A toothed belt serves as the track of a window robot, and I need the wheel that drives it. The belt is a T5, 250 mm long and 17.5 mm wide, on two equal wheels with axles 70 mm apart. Its outer face touches the glass 21.1 mm from the axle. It must not wander off sideways.

Positions along the axle are from the belt's middle, outward positive. The torque, 0.37 N m and 0.64 at peak, arrives by a planet carrier. Its 20 mm disc has its inner face at +2.0, and a 6 mm square end, tapered 0.6° a side, runs from there to -10.1. The carrier also supports the wheel on the shaft. A fixed ring gear, 27 mm outside, reaches in from the outer wall as far as +4.0. The inner wall stands at -11.4, with a 7 mm thrust face round the shaft at -10.3, and the outer wall at +10.8. It all runs damp, at about 40 rpm. Yearly need: 100,000.

The tooth count follows from the belt: (250 - 2 x 70) / 5 = 22. Injection-moulded acetal gives the tooth form directly, and it runs well in the damp.

The belt needs a flange on both sides, 18.2 mm apart, which leaves it 0.35 mm each way. With both flanges in one piece the mould would need slides round the teeth. So one flange is moulded on, 36.6 mm across, and ends 2.8 mm short of the glass. The other side ends in a 30.8 mm spigot, on which a separate ring is welded. A small flat on the flange sinks the gate's scar.

The outer side is open, about 28 mm wide, so that the ring gear can stand inside the rim. Behind it a 10.6 mm hub takes the carrier's end over its full 12 mm, in a square socket that is 6.08 mm at its mouth and has the same taper. Four ribs 1.3 mm thick and a 1.8 mm floor carry the torque from hub to rim.

The part in FreeCAD (millimetres):

```python
"""Drive wheel. Z runs outward along the axle; the belt's middle, from which the brief measures, lies at Z = 59.2."""

import math
import FreeCAD as App
import Part
from FreeCAD import Vector

DRAFT, FINE_DRAFT = 1, 0.6
THIN = 1.8
RIB = 1.2
COVE = 0.9
TRACK_MID, TRACK_W = 59.2, 17.5
TRACK_PLAY = 0.35  # between the belt and each flange
TRACK_PITCH = 5
TOOTH_H = 1.2
TOOTH_TIP = 1.8
CORD_RISE = 0.4
WHEEL_TEETH = 22
WHEEL_R = round(WHEEL_TEETH * TRACK_PITCH / (2 * math.pi) - CORD_RISE, 1)  # the belt's cord runs on the pitch circle
FLANGE_R, GATE_FLAT, FLANGE_T, RIM_R, SPIGOT_R = 18.3, 17.8, 1, 13.9, 15.4
WHEEL_Z0, WHEEL_Z1 = (TRACK_MID + s * (TRACK_W / 2 + TRACK_PLAY + FLANGE_T) for s in (-1, 1))
GEAR_Z = 63.2
SQUARE = 6
UP = Vector(0, 0, 1)


def slope(length, degrees=DRAFT):
    return length * math.tan(math.radians(degrees))


CARRIER_Z = GEAR_Z - 0.2 - THIN


def arc(x, y, z, r, start, end):
    """A level arc about (x, y), counterclockwise between two angles."""
    return Part.makeCircle(r, Vector(x, y, z), UP, start, end)


def line(x0, y0, x1, y1, z):
    return Part.makeLine(Vector(x0, y0, z), Vector(x1, y1, z))


def flange(z):
    """Keeps the track on its wheel; a flat sinks the gate's scar."""
    disc = Part.makeCylinder(FLANGE_R, FLANGE_T, Vector(0, 0, z))
    return disc.cut(Part.makeBox(FLANGE_R, 2 * FLANGE_R, FLANGE_T, Vector(GATE_FLAT, -FLANGE_R, z)))


def tooth_gap(z, grow):
    """The gap between two teeth at this height, with its sides moved out by grow."""
    root, floor = WHEEL_R - TOOTH_H - 0.1, TOOTH_TIP / 2 + 0.05
    outer = WHEEL_R + 0.5
    side = grow / math.cos(math.radians(25))
    mouth = floor + slope(outer - root, 25) + side
    floor = floor - slope(grow, 25) + side
    root = root - grow
    points = [(root, -floor), (outer, -mouth), (outer, mouth), (root, floor), (root, -floor)]
    return Part.makePolygon([Vector(x, y, z) for x, y in points])


def wheel_rim():
    """Flange, T5 rim and the spigot for the welded ring, which both wheels share."""
    z0, z1 = WHEEL_Z0 + FLANGE_T, WHEEL_Z1 - FLANGE_T
    thinning = slope(z1 - z0, FINE_DRAFT)
    teeth = Part.makeCone(WHEEL_R, WHEEL_R - thinning, z1 - z0, Vector(0, 0, z0))
    teeth = teeth.rotated(Vector(), UP, 90)  # the cone's seam falls in a gap
    gap = Part.makeLoft([tooth_gap(z0, 0), tooth_gap(z1, thinning)], True, True)
    teeth = teeth.cut([gap.rotated(Vector(), UP, 90 + i * 360 / WHEEL_TEETH) for i in range(WHEEL_TEETH)])
    spigot = Part.makeCylinder(SPIGOT_R, FLANGE_T, Vector(0, 0, z1))
    spigot = spigot.makeChamfer(0.3, [e for e in spigot.Edges if e.BoundBox.ZMin > WHEEL_Z1 - 0.01])
    return flange(WHEEL_Z0).multiFuse([teeth, spigot]).removeSplitter()


def pocket_outline(z, hub, thick, grow):
    """A pocket between two spokes at this height, with its sides moved out by grow."""
    r = COVE + grow
    mid = thick / 2 + COVE  # from a spoke's middle to the centres of the corners
    near = math.sqrt((hub + COVE) ** 2 - mid ** 2)
    far = math.sqrt((RIM_R - COVE) ** 2 - mid ** 2)
    a = math.degrees(math.atan2(mid, near))
    b = math.degrees(math.atan2(mid, far))
    return Part.Wire([
        arc(near, mid, z, r, 180 + a, 270),
        line(near, mid - r, far, mid - r, z),
        arc(far, mid, z, r, 270, 360 + b),
        arc(0, 0, z, RIM_R + grow, b, 90 - b),
        arc(mid, far, z, r, 90 - b, 180),
        line(mid - r, far, mid - r, near, z),
        arc(mid, near, z, r, 180, 270 - a),
        arc(0, 0, z, hub - grow, a, 90 - a),
    ])


def wheel_web(wheel, hub_d, hub_z, count, thick, high):
    """Hub and spokes on the wheel's floor; the pockets between the spokes are rounded in all their corners."""
    floor = WHEEL_Z0 + THIN
    top = floor + high
    hub = hub_d / 2 + slope(hub_z - floor, FINE_DRAFT)
    grow = slope(high, FINE_DRAFT)
    pocket = Part.makeLoft([pocket_outline(floor, hub, thick, 0), pocket_outline(top, hub, thick, grow)], True, True)
    pocket = pocket.makeFillet(COVE - 0.1, [e for e in pocket.Edges if e.BoundBox.ZMax < floor + 0.01])
    wheel = wheel.cut([pocket.rotated(Vector(), UP, i * 360 / count) for i in range(count)])
    depth = WHEEL_Z1 - top
    wheel = wheel.cut(Part.makeCone(RIM_R + grow, RIM_R + grow + slope(depth), depth, Vector(0, 0, top)))
    boss = Part.makeCone(hub - grow, hub_d / 2, hub_z - top, Vector(0, 0, top))
    return wheel.fuse(boss).removeSplitter()


def square_end(play, z, shrink):
    """The carrier's square, which drives the wheel, with its sides moved in by shrink."""
    c, r = (SQUARE + play) / 2 - 0.6, 0.6 - shrink
    return Part.Wire([
        arc(c, c, z, r, 0, 90),
        line(c, c + r, -c, c + r, z),
        arc(-c, c, z, r, 90, 180),
        line(-c - r, c, -c - r, -c, z),
        arc(-c, -c, z, r, 180, 270),
        line(-c, -c - r, c, -c - r, z),
        arc(c, -c, z, r, 270, 360),
        line(c + r, -c, c + r, c, z),
    ])


def make_drive_wheel():
    wheel = wheel_web(wheel_rim(), 10.6, CARRIER_Z, 4, RIB + 0.1, 7)
    shrink = slope(CARRIER_Z - WHEEL_Z0, FINE_DRAFT)
    socket = Part.makeLoft([square_end(0.08, WHEEL_Z0, shrink), square_end(0.08, CARRIER_Z, 0)], True, True)
    return wheel.cut(socket)


result = make_drive_wheel()
Part.show(result)
```
